Design the piece that spreads the top of a slim carved column to carry a small fruit tray. It belongs to a period dining-table stand, 60 a year. Heights are from its underside.

- The column ends in a shoulder 64.6 mm across, at 0, and a round tenon, 19.9 mm across and 18 mm long, above it.
- The tray's underside is flat for at least 170 mm across and is wood with flat grain. It has three pilot holes, 2.8 mm across and 12 mm deep, on a 44 mm circle.
- No fastening should show, even from a low chair.
- Bottles pass below, so keep it under 25 mm high.
- Load: 2 kg on the tray, and a twist of 10 Nm.
- The rooms swing between damp and dry.

Boss and tray should move together as the air changes, so this is a mahogany board with its grain flat and laid along the tray's. It is cut and drilled on the router, then turned.

The tenon is glued into a 20 mm through hole. At 19 mm thick the boss keeps the tenon 1 mm short of the tray. The glued surface, π × 19.9 × 18 = 1,125 mm², holds about 22 Nm at 2 MPa, twice the twist.

Three 4 x 30 screws go up into the tray by 11.5 mm. Each takes 10 / (3 × 0.022) = 150 N of shear. Their countersinks end 26.5 mm from the axis, so the column's shoulder, 32.3 mm in radius, covers them once it is glued on.

Outside, a hollow cove widens from 69 mm to a disc 103 mm across with a 5.5 mm edge. It gives the tray a broad seat and looks light from the side.

CAD program (CadQuery, mm):

```python
"""Boss."""

import cadquery as cq

SCREW_D = 4
SCREW_SUNK = 0.5
SCREW_CLEAR = 4.5
SINK_D = 2 * (SCREW_D + SCREW_SUNK)
TENON_D = 20
BOSS_R, BOSS_H, DISC_T = 51.5, 19, 5.5
SCREWS = 3
SCREW_RING = 22

boss = (
    cq.Workplane("XZ")
    .lineTo(34.5, 0)
    .radiusArc((BOSS_R, BOSS_H - DISC_T), 18)
    .lineTo(BOSS_R, BOSS_H)
    .lineTo(0, BOSS_H)
    .close()
    .revolve(360, (0, 0, 0), (0, 1, 0))
    .faces("<Z")
    .workplane(origin=(0, 0, 0))
    .hole(TENON_D)
    .polarArray(SCREW_RING, 0, 360, SCREWS)
    .cskHole(SCREW_CLEAR, SINK_D, 90)
)

result = boss
```
